- Hind leg of a toy rabbit that hops by kicking; one on each side, seen from outside.
- Datum: the crank pin, with the leg upright.
- Two journals carry it, each 5.6 mm across: the crank pin at the datum, on a 7.5 mm throw, and a guide link's pin 26 mm above.
- On both, the leg runs between a shoulder and a 9.6 mm cap, 2.7 mm apart.
- Against the body, it rocks from upright to about 35 degrees, top forward and foot back, 200 times a minute.
- The floor is about 29 mm below the datum when the toy squats. The body then slopes about 16 degrees down to the rear, and the leg leans back with it. The foot has to roll on the floor as the leg tilts.
- The front leg works in the same plane, about 50 mm ahead at the nearest.
- Worst load: 25 N up from the floor.
- 60,000 a year; cheap, and no left and right to mix up.

Two pins in one plane and a foot on the floor make this a flat part. I mould it in ABS, 2.4 mm thick, which leaves 0.3 mm of play between shoulder and cap.

Both holes are 5.8 mm, for 0.2 mm of play on the journals, and they are chamfered from both faces. The edges are rounded on both faces too, and so the same moulding serves left and right and one mould makes all 60,000.

Load hardly matters: 25 N on the 5.6 × 1.8 mm bearing face that the chamfers leave is 2.5 MPa. On the toe, its leverage raises the crank pin's load to about 31 N, or 3.1 MPa. The outline can follow the rabbit instead, with a round haunch about 40 mm across that surrounds both pins.

The heel is a 5 mm radius whose lowest point is 29 mm under the crank pin, and the toy squats on it with the leg leaning back about 15 degrees. The contact rolls on the heel until that lean is down to about 6 degrees. Then it steps some 26 mm forward to the toe, which reaches lower and kicks the rear up. So the foot rolls on heel and toe, but not smoothly from one to the other. The foot runs on to a toe 27 mm ahead of the pin, well clear of the front leg, and tilting only draws it back.

CAD program (CadQuery, mm):

```python
"""Hind leg. The same moulding on both sides."""

from math import copysign, radians, tan
import cadquery as cq

PLAY = 0.2  # across a leg's pivot
LEAD_IN = 0.3
HIND_PINS = 26
PLATE_T = 2.4
PLATE_EDGE_R = 0.6
JOURNAL_D = 5.6
HEEL_R = 5
HIND_HEEL, HIND_HEEL_ARC = (3, -24), (-87, 115)
HIND_HOCK = (1.6, -13)
HIND_HAUNCH = [(6.4, -8), (12.3, 0), (16.9, 10), (18.5, 19), (15.3, 27), (8.2, 31.3), (0, 32.4), (-5.8, 30.8), (-11, 26.8),
               (-16.8, 19), (-20.7, 9), (-22, -2), (-20.2, -11), (-15.8, -18), (-9.8, -22.9)]
HIND_TOE, HIND_TOE_R = [(-27, -24.5), (-26.8, -31.8)], 3
HIND_PAD = [(-22.6, -31.7), (-21.4, -30.4)]
LEG_CORNER_R = 1
DIMPLE_AT, DIMPLE_D, DIMPLE_DEPTH = (-5, 17.5), 2.4, 0.3


def vectors(points):
    return [cq.Vector(x, y, 0) for x, y in points]


def corner_arc(first, second, radius):
    """The arc that rounds the corner from one edge to the next, and the fraction of each edge's length where it touches."""
    s, t = 1, 0
    for _ in range(30):
        a, b = first.tangentAt(s), second.tangentAt(t)
        turn = a.cross(b).z
        # From the arc's centre as seen from the first edge to that as seen from the second
        gap = second.positionAt(t) - first.positionAt(s) + cq.Vector(0, 0, 1).cross(b - a) * copysign(radius, turn)
        s += gap.cross(b).z / turn / first.Length()
        t += gap.cross(a).z / turn / second.Length()
    return s, t, cq.Edge.makeTangentArc(first.positionAt(s), first.tangentAt(s), second.positionAt(t))


start, sweep = HIND_HEEL_ARC
hock, pad_end = vectors([HIND_HOCK, HIND_PAD[-1]])
heel = cq.Edge.makeCircle(HEEL_R, cq.Vector(*HIND_HEEL, 0), cq.Vector(0, 0, 1), start, start + sweep)
shank = cq.Edge.makeTangentArc(heel.positionAt(1), heel.tangentAt(1), hock)
haunch = cq.Edge.makeSpline(vectors([HIND_HOCK, *HIND_HAUNCH]))
toe_points = vectors([HIND_HAUNCH[-1], *HIND_TOE, *HIND_PAD])
toe = [cq.Edge.makeLine(p, q) for p, q in zip(toe_points, toe_points[1:])]
sole_middle = cq.Edge.makeTangentArc(heel.positionAt(0), heel.tangentAt(0) * -1, pad_end).positionAt(0.5)
sole = cq.Edge.makeThreePointArc(pad_end, sole_middle, heel.positionAt(0))

# The outline, with its corners rounded from the hock round to the pad
edges = [shank, haunch, *toe, sole]
radii = [LEG_CORNER_R, LEG_CORNER_R, HIND_TOE_R, HIND_TOE_R, LEG_CORNER_R, LEG_CORNER_R]
outline = [heel]
begin = 0
for edge, following, radius in zip(edges, edges[1:], radii):
    end, next_begin, arc = corner_arc(edge, following, radius)
    outline += [edge.trim(edge.paramAt(begin), edge.paramAt(end)), arc]
    begin = next_begin
outline.append(sole.trim(sole.paramAt(begin), sole.paramAt(1)))

# The edges round both faces of the plate
leg = (
    cq.Workplane("XY")
    .add(cq.Wire.assembleEdges(outline))
    .toPending()
    .extrude(PLATE_T)
    .faces("|Z")
    .edges()
    .fillet(PLATE_EDGE_R)
)

# Holes with chamfered mouths
bore_d = JOURNAL_D + PLAY
leg = (
    leg.faces(">Z")
    .workplane(origin=(0, 0, PLATE_T))
    .pushPoints([(0, 0), (0, HIND_PINS)])
    .hole(bore_d)
    .edges("%CIRCLE")
    .filter(lambda e: abs(e.radius() - bore_d / 2) < 1e-5)
    .chamfer(LEAD_IN)
)

dimple_tip = DIMPLE_D / 2 - DIMPLE_DEPTH * tan(radians(65))
for z, direction in ((0, 1), (PLATE_T, -1)):
    dimple = cq.Solid.makeCone(
        DIMPLE_D / 2, dimple_tip, DIMPLE_DEPTH, cq.Vector(*DIMPLE_AT, z), cq.Vector(0, 0, direction)
    )
    leg = leg.cut(cq.Workplane(obj=dimple))

result = leg
```
